Two lithium packs stand side by side in a sheet-metal box on a hoverbike that lands on rigid skids. They need something soft and insulating beneath them.

Datum is the centre of the packs' footprint. Each pack is 67 by 158 mm and weighs 6 kg; together they cover 134 by 158. A foam block under the lid, 130 by 25 mm and 42 mm high, is squeezed by 8 mm and presses on both. The box is 144 mm wide inside at this point, and there is 84 mm from the datum to the nearest obstacle at either end. Four rivet heads stand up to 1.7 mm from the floor, at 50 mm either side of the middle, 51 mm toward one end and 69 mm toward the other. Four pads a year.

The rivet heads decide the thickness. A pouch pack must not rest on a metal point, so the pad is 5 mm foam, which leaves 3.3 mm over the highest head. The packs weigh 118 N. The block under the lid, squeezed by a fifth, adds about 160 N if it is as firm as the pad: 50 kPa over 3,250 mm². Together that is 280 N over about 21,000 mm², or 13 kPa. The foam must be firm for this: closed-cell polyethylene of about 45 kg/m³ takes some 50 kPa to lose a fifth of its height, so it keeps most of it for landings. Soft upholstery foam gives way by 40% at about 4 kPa, and would let the packs down toward the rivets.

It is one piece for both packs, 143 × 157 mm, cut from sheet with 3 mm corners. That is half a millimetre clear of each side wall, so it drops in flat without buckling. It covers all four rivets. No holes are cut for them, since the foam gives way locally.

The part in build123d (millimetres):

```python
"""Floor pad."""

from build123d import *

SHEET = 2
PANEL_CORNER = 3
BOX_L = 148
PACK, PAD = (67, 158, 245), 5


def flat_panel(x0, x1, z0, z1, thick, holes, windows=()):
    """Lies level in its own x, y, with its underside on z = 0; what is called z in the arguments runs along y.
    holes: (x, z, d); windows: (x0, x1, z0, z1)."""
    with BuildPart() as panel:
        with BuildSketch():
            with Locations(((x0 + x1) / 2, (z0 + z1) / 2)):
                RectangleRounded(x1 - x0, z1 - z0, PANEL_CORNER)
            for a, b, c, d in windows:
                with Locations(((a + b) / 2, (c + d) / 2)):
                    RectangleRounded(b - a, d - c, 2, mode=Mode.SUBTRACT)
            for x, z, d in holes:
                with Locations((x, z)):
                    Circle(d / 2, mode=Mode.SUBTRACT)
        extrude(amount=thick)
    return panel.part


long = BOX_L - 2 * SHEET - 1
wide = PACK[1] - 1
thick = PAD

result = flat_panel(-long / 2, long / 2, -wide / 2, wide / 2, thick, [])
```
